This part closes the open side of a fan wheel in a window cleaning robot, turns with it at 21,000 rpm, and keeps air from leaking back to the inlet; 50,000 are needed a year. With heights from the floor of a ring groove in the chassis round the inlet, the groove lies between diameters of 31 and 35.8 mm, and its walls end at 5.5 mm. The wheel is 74 mm across, in PBT-GF30, and its nine evenly spaced blades, 1.3 mm thick, end at 7.5 mm; each follows an arc through 18.3 mm radius at 0 degrees, 27.5 mm at -31 and 35.6 mm at -55, and the housing leaves a radius of 38.5 mm.

It has to be welded to the blades and survive 81 m/s at its rim, so I use the wheel's own PBT-GF30. A flat ring, 1.5 mm thick and 74 mm across, covers the blades to their tips. Nine grooves, 0.5 mm deep, take the blade ends. They centre the ring before the ultrasonic weld, so no separate fixture has to align it.

At the eye a neck with a 1.4 mm wall reaches down into the chassis groove. It runs with 0.5 mm on both sides and overlaps the groove's walls by 4 mm. Air that wants to slip back to the inlet must go down one side and up the other, and nothing rubs. The neck ends 1.5 mm above the groove's floor.

The inner corner, where the air turns outward, is bevelled by 1.2 mm. Three gates on the neck's end let the ring shrink round, which keeps the imbalance small.

The model, in CadQuery:

```python
"""Impeller shroud. The floor of the chassis groove lies at z = 15. The blades' tips are shear-welded into the shroud's grooves, which centre it; the melt's allowance is left out"""

import math
import cadquery as cq

INLET_D = 28
NECK_WALL = 1.5
EYE_GAP = 0.5
EYE_WALL = 1.4
EYE_Z = 16.5
IMPELLER_D = 74
BLADES = 9
SHROUD_Z = 21.5
DISC_T = 1.5
WELD_DEPTH = 0.5


def polar(r, degrees):
    return r * math.cos(math.radians(degrees)), r * math.sin(math.radians(degrees))


def drafted(outline, rows):
    """A body through outline(z, inset) at each (z, inset) of rows."""
    return cq.Workplane(obj=cq.Solid.makeLoft([outline(z, inset) for z, inset in rows], True))


def revolved(points):
    """A solid of revolution about z from its (r, z) corners."""
    return cq.Workplane("XZ").polyline(points).close().revolve(360, (0, 0, 0), (0, 1, 0))


def blade_outline(z, inset):
    """Curved backward, for a fan that turns anticlockwise."""
    spine = cq.Edge.makeThreePointArc(
        cq.Vector(polar(18.3, 0)),
        cq.Vector(polar(27.5, -31)),
        cq.Vector(polar(IMPELLER_D / 2 - 1.4, -55)),
    )
    half = 1.3 / 2 - inset

    def beside(t, along, across):
        tangent = spine.tangentAt(t)
        normal = cq.Vector(0, 0, 1).cross(tangent)
        p = spine.positionAt(t) + tangent * (along * half) + normal * (across * half)
        return p.x, p.y

    return (
        cq.Workplane("XY", origin=(0, 0, z))
        .moveTo(*beside(0, 0, 1))
        .threePointArc(beside(0.5, 0, 1), beside(1, 0, 1))
        .threePointArc(beside(1, 1, 0), beside(1, 0, -1))
        .threePointArc(beside(0.5, 0, -1), beside(0, 0, -1))
        .threePointArc(beside(0, -1, 0), beside(0, 0, 1))
        .close()
        .val()
    )


def blade_angles():
    return [k * 360 / BLADES for k in range(BLADES)]


eye, top = INLET_D / 2 + NECK_WALL + EYE_GAP, SHROUD_Z + DISC_T
shroud = revolved([
    (eye + 0.05, EYE_Z),
    (eye + EYE_WALL - 0.05, EYE_Z),
    (eye + EYE_WALL, SHROUD_Z),
    (IMPELLER_D / 2, SHROUD_Z),
    (IMPELLER_D / 2, top),
    (eye + 1.2, top),
    (eye, top - 1.2),
])
groove = drafted(blade_outline, [(top - WELD_DEPTH, 0), (top + 0.1, -0.01)])
for angle in blade_angles():
    shroud = shroud.cut(groove.rotate((0, 0, 0), (0, 0, 1), angle))

result = shroud
```
